Four spray nozzles hang under a drone's arms, each on a rigid rod that also hides its hose; that makes 8,000 rods a year, wetted with farm chemicals. Measured down from the arm's axis, a soft rubber socket of 14.5 mm bore grips the rod from 42 to 72 mm, with two 3.8 mm pips at 52 mm, one on each side across the arm; the nozzle's socket, 15.2 mm in bore, takes it from 207 to 226 mm and is fixed by a 2.9 mm screw at 213 mm. A 6 mm hose comes from the craft's side, sloping 17° down, enters below the rubber and runs down to a fitting 9.2 mm across; seen from above, the nozzle's screw points 120° from the outward direction, to the left on two arms and to the right on the others.

The rubber socket yields when the nozzle is knocked, so the rod only has to stay straight and let a hose through. Aluminium tube of 15 x 1 mm fits both sockets, and its 13 mm bore clears the fitting. Anodising protects it from the chemicals.

It is sawn to 184 mm. On the side toward the craft a slot 24 mm long and 7 mm wide lets the hose in. It starts 1 mm below the rubber and is long because the hose enters at a slope and must bend downward without a kink.

Two 4 mm holes, 10 mm from the top, catch the socket's pips, so the rod can be pulled out by hand but doesn't fall.

Near the foot are two 3 mm holes at 120° to either side, 13 mm from the end. Only one is used on any arm, but with both the same rod fits all four, and the nozzle can't be set at a wrong angle in between.

CAD program (CadQuery, mm):

```python
"""Drop rod. It stands on z = 0, its foot, which is 226 below the arm's axis; x points outward, away from the craft. The heights listed below are measured from the arm's axis."""

import cadquery as cq

ROD_D, ROD_WALL, ROD_TOP, ROD_END = 15, 1, -42, -226
ROD_PIP = (-52, 4)  # height and diameter of the holes that the rubber socket's two pips catch in
ROD_SLOT = (-85, 24, 7)  # middle, length, width
NOZZLE_TOP = -207
VALVE_Z = -245

NOZZLE_HEAD = NOZZLE_TOP - VALVE_Z
ROD_FLOOR = ROD_END - VALVE_Z
NOZZLE_SCREW_Z = NOZZLE_HEAD - 6

rod = cq.Workplane("XY").circle(ROD_D / 2).circle(ROD_D / 2 - ROD_WALL).extrude(ROD_TOP - ROD_END)

slot = cq.Workplane("YZ").center(0, ROD_SLOT[0] - ROD_END).slot2D(*ROD_SLOT[1:], angle=90).extrude(-ROD_D)
rod = rod.cut(slot)  # the hose enters here

screw = cq.Workplane("YZ").center(0, NOZZLE_SCREW_Z - ROD_FLOOR).circle(3 / 2).extrude(ROD_D)
for a in (-120, 120):
    rod = rod.cut(screw.rotate((0, 0, 0), (0, 0, 1), a))

pips = cq.Workplane("XZ").center(0, ROD_PIP[0] - ROD_END).circle(ROD_PIP[1] / 2).extrude(ROD_D, both=True)
rod = rod.cut(pips)

result = rod
```
